The base of a 750 kg seam welder stands on two welded skids. This part finishes the top of a skid and takes the cabinet's side wall.
- It lies on an upright plate 10 mm thick, whose top edge is 10 mm below the level on which the cabinet stands.
- Gussets close the skid's ends, 805 mm apart inside. Their level top edges reach 40 mm outward from the plate's inner face.
- The cabinet's wall, 6 mm thick, stands 12 to 18 mm out from that inner face, so it misses the plate. It starts 195 mm from the front gusset and runs to the rear one, with up to 5 kN spread along it.
- Two lugs, 75 mm wide, are welded to the inner edge, centred 252.5 and 737.5 mm from the front gusset.
- Workshop floor, painted. 120 a year.

The cabinet's wall stands outside the upright plate, so something has to reach out under it. A plain flat bar does that: 40 x 10 mm in S235, sawn to 805 mm and welded between the gussets.

The 10 mm thickness brings its top level with the cabinet's seat. The wall's middle is 5 mm beyond the plate's outer face; 5 kN over 610 mm is 8.2 N/mm, which bends the bar to only about 2.5 N/mm². Strength therefore doesn't set the width. I take the full 40 mm so that both ends meet the whole top edge of a gusset and can be welded across it. Laid flat, the bar also stiffens the plate's edge sideways where the lugs pull on it. It needs no holes, so a saw cut at each end is all the work.

The part in OpenSCAD (millimetres):

```openscad
// Skid cap, as it lies on the left skid. Zero is on the floor under the cabinet's front left edge,
// with x to the right, y to the rear and z up: the upright plate's inner face is at x = 18,
// and the front gusset's inner face at y = -175.

$fn = 96;

DEPTH = 640;
BASE_FRONT = -185;
BASE_TOP = 145;
SKID_IN = 18;
SKID_CAP = 40;
SKID_PLATE = 10;
SKID_Y = [BASE_FRONT + SKID_PLATE, DEPTH - SKID_PLATE];

// A box between limits.
module block(x, y, z) {
    translate([x[0], y[0], z[0]])
        cube([x[1] - x[0], y[1] - y[0], z[1] - z[0]]);
}

block([SKID_IN - SKID_CAP, SKID_IN], SKID_Y, [BASE_TOP - SKID_PLATE, BASE_TOP]);
```
